- Top of a toy's control block: carries the press studs that other blocks clip to, and covers the electronics.
- Datum: the face that the studs stand on, z = 0, at the block's centre.
- Studs: 7 mm flange, 2 mm shank, at (-14, -28), (-14, 0), (-14, 28), (14, -28) and (14, 28). Each clamps cover and board together, 2.6 mm in all; the board is 1.0 thick.
- Pieces up to 14.5 mm across clip on to every stud.
- Components on the board: up to 10 mm tall, within x = -1 to 17, y = ±14. Solder joints of a connector stand 0.4 mm proud at y = 29.35, from x = -3 to 3.
- Tray below: opening 45 x 72 mm, with four tubes bored 2.5 mm at (0, ±21) and (-18, ±14), tops at z = -2.6.
- Takes a child's push on any stud, and 100 g of blocks on the one at (-14, 0).

The studs need a flat plate 1.6 mm thick, since the board takes up the other 1.0 of their grip. The components need 10 mm of height. I keep the two apart: a flat ABS plate, 44.7 x 71.7 mm, with a hump only over the electronics.

The hump covers x = -4 to 20 and y = ±16.5 and is 11.5 high, with 1.5 mm walls. A 14.5 mm piece on the stud at (-14, 0) still passes it with about 2.7 mm to spare. Its sides lean 2 degrees so that it leaves the mould, and its top edge is rounded by 1.2 for small hands.

Under the plate, four 2.4 mm pins go through the board into the tray's tubes, where they are cemented. They locate all three pieces. A pocket 0.6 mm deep clears the connector's solder joints, so the board lies flat and the studs clamp it evenly.

CAD program (build123d, mm):

```python
"""Control cover."""

import math
from build123d import *

GRID = 28
HALF = GRID / 2
DRAFT = 1
WALL = 1.6
LEAD_IN = 0.3
SIDES = (-1, 1)  # right, left
RIVET_HOLE = 2.2
GRIP = 2.6
CORNER_R = 4.5
BLOCK_L = 48
BLOCK_W = 75
BLOCK_WALL = 1.5
BLOCK_STUDS = [(-HALF, -GRID), (-HALF, 0), (-HALF, GRID), (HALF, -GRID), (HALF, GRID)]
BLOCK_PINS, BLOCK_PIN_D, BLOCK_PIN_L = [(x, s * y) for x, y in ((0, 21), (-18, HALF)) for s in SIDES], 2.4, 3
CONTROL_HUMP = (-4, 20, 16.5, 11.5)
HUMP_R, HUMP_EDGE = 3, 1.2
HEADER = (9.9, 7.6, 4.8)
HEADER_BACK = 1.35
BOARD_INSET = BLOCK_WALL + 0.4
HEADER_Y = BLOCK_W / 2 - BOARD_INSET - HEADER[1] + HEADER_BACK


def rounded(x0, x1, y0, y1, r=0):
    with BuildSketch() as s:
        with Locations(((x0 + x1) / 2, (y0 + y1) / 2)):
            RectangleRounded(abs(x1 - x0), abs(y1 - y0), r) if r else Rectangle(abs(x1 - x0), abs(y1 - y0))
    return s.sketch


def centred(at, length, width, r=0):
    return rounded(at[0] - length / 2, at[0] + length / 2, at[1] - width / 2, at[1] + width / 2, r)


def discs(points, d):
    with BuildSketch() as s:
        with Locations(*points):
            Circle(d / 2)
    return s.sketch


def outline(corners):
    """A polygon of (x, y) or (x, y, corner radius)."""
    turning = sum(a[0] * b[1] - b[0] * a[1] for a, b in zip(corners, corners[1:] + corners[:1]))
    with BuildSketch() as s:
        Polygon(*[c[:2] for c in (corners if turning > 0 else corners[::-1])], align=None)
        for x, y, r in (c for c in corners if len(c) == 3):
            fillet(s.vertices().sort_by_distance((x, y, 0))[0], r)
    return s.sketch


def rise(sketch, z0, z1, draft=0, mode=Mode.ADD, plane=Plane.XY):
    """Extrudes the sketch from z0 to z1; it narrows by the draft on its way."""
    with BuildPart(mode=Mode.PRIVATE) as feature:
        extrude(sketch, abs(z1 - z0), dir=(0, 0, 1), taper=draft)
    solids = [s if z1 > z0 else s.mirror(Plane.XY) for s in feature.solids()]
    add([s.moved(plane.offset(z0).location) for s in solids], mode=mode)


def sink(sketch, z0, z1, draft=0, plane=Plane.XY):
    rise(sketch, z0, z1, draft, Mode.SUBTRACT, plane)


def turned(profile, points=((0, 0),), mode=Mode.ADD):
    """Revolves a profile of (r, z) or (r, z, corner radius) about an upright axis at each point."""
    with BuildPart(mode=Mode.PRIVATE) as feature:
        revolve(Plane.XZ * outline(profile), Axis.Z)
    add([feature.part.moved(Pos(x, y)) for x, y in points], mode=mode)


def spigot(points, d, z0, z1, lead=LEAD_IN):
    """A parallel pin from z0 to z1 with a lead-in at its tip."""
    turned([(0, z0), (d / 2, z0), (d / 2, z1 - math.copysign(lead, z1 - z0)), (d / 2 - LEAD_IN, z1), (0, z1)], points)


def at_height(part, z):
    return part.edges().filter_by(lambda e: abs(e.bounding_box().min.Z - z) < 1e-3 and abs(e.bounding_box().max.Z - z) < 1e-3)


def block_outline(inset):
    return centred((0, 0), BLOCK_L - 2 * inset, BLOCK_W - 2 * inset, CORNER_R - inset)


def block_cover(p, hump):
    rear, front, wide, high = hump
    rise(rounded(rear, front, -wide, wide, HUMP_R), 0, high, 2 * DRAFT)
    fillet(at_height(p.part, high), HUMP_EDGE)
    rise(block_outline(BLOCK_WALL + 0.15), -WALL, 0)
    sink(rounded(rear + BLOCK_WALL, front - BLOCK_WALL, BLOCK_WALL - wide, wide - BLOCK_WALL, HUMP_R - BLOCK_WALL), -WALL, high - BLOCK_WALL, 2 * DRAFT)
    sink(discs(BLOCK_STUDS, RIVET_HOLE), -WALL, 0)
    spigot(BLOCK_PINS, BLOCK_PIN_D, -WALL, 0.2 - GRIP - BLOCK_PIN_L)


with BuildPart() as p:
    block_cover(p, CONTROL_HUMP)
    sink(centred((0, HEADER_Y), HEADER[0], 3, 1), -WALL, 0.6 - WALL)  # clears the socket's joints

result = p.part
```
